Wanted: the outboard half of a robot's forearm cover, which is also what people grab.

Datum: the elbow axis, and the outboard face of the aluminium spine inside. The spine is 8 mm thick and 40 mm wide and ends 123 mm from the elbow. It has 3.2 mm holes at 24, 60 and 96 mm along, 14 mm to each side, for tapping screws from inboard. Two round notches in its edges, 12.4 mm across and centred 40 mm along and 19 mm to each side, let the cover's joint bosses pass. A 32 mm elbow spacer leaves the spine outboard on the elbow axis. The inboard cover half meets this one along its rim, with screws at 40 and 176 mm along, 19 mm to each side. Their joints lie 5 and 16 mm inboard of the datum.

The forearm ends 300 mm from the elbow. A visitor may pull its tip sideways with 50 N, or twist it with 5 N m. It is wiped with disinfectant and must look smooth outside. Yearly need: 1,000.

The shell runs on well past the spine's end, so a pull at the tip levers it off the spine. Pivoting on the first rib, 50 N × 0.276 m pulls each of the two furthest screws with about 77 N. Tapping screws in moulded bosses hold that.

ABS is tough enough for a part that gets grabbed. At 1,000 a year, with six bosses and ribs inside, injection moulding pays. The wall is 2.5 mm.

Four cross ribs, at 24, 60, 96 and 118 mm, rest on the spine's full width. In a twist the shell then pivots on the spine's edge, 34 mm from the far row of screws. Each takes 5 / (0.034 × 3) = 49 N, straight along its boss. The ribs are 1.3 mm thick at the free edge, about half the wall, to limit sink marks on the polished side.

Four more bosses take the inboard half's screws. A 33 mm opening clears the elbow spacer.

CAD program (FreeCAD, mm):

```python
"""Forearm outer. X runs from the elbow axis to the tip, and Z outboard; the spine's outboard face is at Z = 206."""

import math
import FreeCAD as App
import Part
from FreeCAD import Vector

ARM_WALL = 2.5
FOREARM = [(-29, 30, 190, 207, 218), (50, 34, 184, 204, 219), (110, 34, 180, 201, 217), (165, 34, 177, 195, 213), (210, 36, 172, 182, 208), (300, 36, 168, 182, 201)]
FOREARM_ENDS = dict(start=36, end=45)
FORE_WELLS = [(s, side * 19, level) for s, level in ((40, 201), (176, 190)) for side in (-1, 1)]
FORE_SPINE_T = 8
FORE_SPINE = 198
FORE_RIBS, RIB_T = (24, 60, 96, 118), 1.3  # they bear on the spine's whole width: a twist of 5 N m pulls three screws with 50 N each
FORE_BOSSES = [(s, side * 14, FORE_SPINE + FORE_SPINE_T) for s in FORE_RIBS[:3] for side in (-1, 1)]
ELBOW_D = 32
BOSS_D, PILOT_D = 5.6, 2.4  # for ST2.9 screws


def tan(degrees):
    return math.tan(math.radians(degrees))


def spline(points, start, end):
    """A smooth cubic edge through the points, one unit of parameter apart, with the given end derivatives."""
    slopes, rates = [start], [0.0]
    for a, b in zip(points, points[2:]):
        rates.append(1 / (4 - rates[-1]))
        slopes.append(((b - a) * 3 - slopes[-1]) * rates[-1])
    slopes.append(end)
    last = len(points) - 1
    for k in range(last - 1, 0, -1):
        slopes[k] = slopes[k] - slopes[k + 1] * rates[k]
    after = [p + m * (1 / 3) for p, m in zip(points, slopes)]
    before = [p - m * (1 / 3) for p, m in zip(points, slopes)]
    poles = [points[0], after[0]]
    poles += [after[k] * 2 - before[k + 1] for k in range(1, last)]
    poles += [before[last], points[last]]
    curve = Part.BSplineCurve()
    curve.buildFromPolesMultsKnots(poles, [4] + [1] * (last - 1) + [4], [float(k) for k in range(last + 1)], False, 3)
    return curve.toShape()


def outline(x, y0, y1, z0, z1, mid, slope, side):
    """The outline across X at x: y0 to y1 wide at height mid, z0 to z1 high. Both halves lean in from mid by slope, the draft."""
    y, half, edges = (y0 + y1) / 2, (y1 - y0) / 2, []
    halves = [(z1 - mid, 2.6)] if side else [(z1 - mid, 2.6), (z0 - mid, 2.2)]
    for high, power in halves:
        lean = min(slope * abs(high), 0.6 * half)
        fine = []
        for k in range(401):
            t = k * math.pi / 400
            r = abs(math.sin(t)) ** (2 / power) if 0 < k < 400 else 0
            fine.append(Vector(x, y + (half - lean * r) * math.copysign(abs(math.cos(t)) ** (2 / power), math.cos(t)), mid + high * r))
        run = [0.0]
        for a, b in zip(fine, fine[1:]):
            run.append(run[-1] + (b - a).Length)
        points, i = [fine[0]], 0
        for k in range(1, 12):
            s = run[-1] * k / 12
            while run[i + 1] <= s:
                i += 1
            points.append(fine[i] + (fine[i + 1] - fine[i]) * ((s - run[i]) / (run[i + 1] - run[i])))
        points.append(fine[-1])
        ways = [Vector(0, -lean, way * high).normalize() * (run[-1] / 12) for way in (1, -1)]
        edges.append(spline(points, *ways))
    if side:
        edges.append(Part.makeLine(Vector(x, y0, mid), Vector(x, y1, mid)))
    return Part.Wire(edges)


def rounded(s, depth):
    """Rows that close the end s over depth with a dome."""
    x, y0, y1, z0, z1, mid = s
    y, out = (y0 + y1) / 2, []
    for f in (0.12, 0.2, 0.3, 0.4, 0.5, 0.6, 0.7, 0.8, 0.87, 0.93, 0.97, 0.99, 1):
        out.append((x + depth * (1 - math.sqrt(1 - f * f)), y + (y0 - y) * f, y + (y1 - y) * f, mid + (z0 - mid) * f, mid + (z1 - mid) * f, mid))
    return out


def even(rows):
    """Rows at even steps, on curves that pass through the given ones and never overshoot them: a loft through uneven sections bulges."""
    steps = [math.hypot(b[0] - a[0], max(abs(v - u) for u, v in zip(a[1:5], b[1:5]))) for a, b in zip(rows, rows[1:])]
    rates = [[(v - u) / h for u, v in zip(a, b)] for a, b, h in zip(rows, rows[1:], steps)]
    slopes = [rates[0], *([2 * p * q / (p + q) if p * q > 0 else 0 for p, q in zip(a, b)] for a, b in zip(rates, rates[1:])), rates[-1]]
    out, count = [], min(max(round(sum(steps) / 9), 20), 46)
    for i in range(count):
        s, k = i * sum(steps) / (count - 1), 0
        while k < len(steps) - 1 and s > steps[k]:
            s, k = s - steps[k], k + 1
        t, h = s / steps[k], steps[k]
        out.append(tuple((1 + 2 * t) * (1 - t) ** 2 * a + t * (1 - t) ** 2 * h * p + t * t * (3 - 2 * t) * b + t * t * (t - 1) * h * q for a, b, p, q in zip(rows[k], rows[k + 1], slopes[k], slopes[k + 1])))
    return out


def laid(rows, wall, start, end):
    if wall:
        inset = []
        for k, r in enumerate(rows):
            a, b = rows[max(k - 1, 0)], rows[min(k + 1, len(rows) - 1)]
            sides = [r[i] + wall * math.hypot(1, (b[i] - a[i]) / (b[0] - a[0])) * (1 if i % 2 else -1) for i in range(1, 5)]
            inset.append((r[0], *sides, r[5]))
        rows = inset
    first, last = rows[0], rows[-1]
    head = rounded((first[0] + wall, *first[1:]), max(start - wall, 1))
    tail = rounded((last[0] - wall, *last[1:]), -max(end - wall, 1))
    return even(head + rows[1:-1] + tail[::-1])


def body(rows, wall=0.0, start=36, end=45, side=0, draft=1.5):
    """A smooth solid along X through rows (x, y0, y1, z0, z1, mid).
    start, end: the depths of the domes that close the ends inside the first and last x.
    With wall: the room inside. side: 1 gives only what lies above mid; a room then reaches 1 past it."""
    rows = [(*r[:5], r[5] - side * bool(wall)) for r in laid(rows, wall, start, end)]
    wires = []
    for k, r in enumerate(rows):
        a, b = rows[max(k - 1, 0)], rows[min(k + 1, len(rows) - 1)]
        steep = min(math.hypot(1, max(abs(b[1] - a[1]), abs(b[2] - a[2])) / (b[0] - a[0])), 4)
        wires.append(outline(*r, tan(draft) * steep, side))
    return Part.makeLoft(wires, True, False, False, 8)


def arm_rows(rows):
    return [(s, -half, half, inner, outer, seam) for s, half, inner, seam, outer in rows]


def peg(seat, d, length, draft):
    """A drafted round that grows from its seat along Z. Its seam faces Y, where the ribs run."""
    cone = Part.makeCone(d / 2, d / 2 + length * tan(draft), length)
    return cone.rotated(Vector(0, 0, 0), Vector(0, 0, 1), 90).translated(seat)


def rib(seat, length=100, height=20, draft=0.6):
    """A drafted rib across X, which grows along Z."""
    low, high = RIB_T / 2, RIB_T / 2 + height * tan(draft)
    corners = [(-low, 0), (low, 0), (high, height), (-high, height), (-low, 0)]
    profile = Part.makePolygon([seat + Vector(x, -length / 2, z) for x, z in corners])
    return Part.Face(profile).extrude(Vector(0, length, 0))


rows = arm_rows(FOREARM)

# What stands inside the half shell: screw bosses and ribs
clip = body(rows, ARM_WALL / 2, **FOREARM_ENDS)
seats = [Vector(*spot) for spot in FORE_BOSSES + FORE_WELLS]
ribs = [rib(Vector(s, 0, FORE_SPINE + FORE_SPINE_T)) for s in FORE_RIBS]
bosses = [peg(seat, BOSS_D, 90, 0.6) for seat in seats]
pilots = [peg(seat - Vector(0, 0, 1), PILOT_D, 24, -0.6) for seat in seats]
inside = ribs[0].multiFuse(ribs[1:] + bosses).removeSplitter()
inside = inside.cut(pilots).common(clip)

# Where the elbow's hub passes
hub = peg(Vector(0, 0, FORE_SPINE + 12), ELBOW_D + 1, 60, 1.5)

shell = body(rows, side=1, **FOREARM_ENDS).cut(body(rows, ARM_WALL, side=1, **FOREARM_ENDS))
result = shell.fuse(inside).cut(hub)
Part.show(result)
```
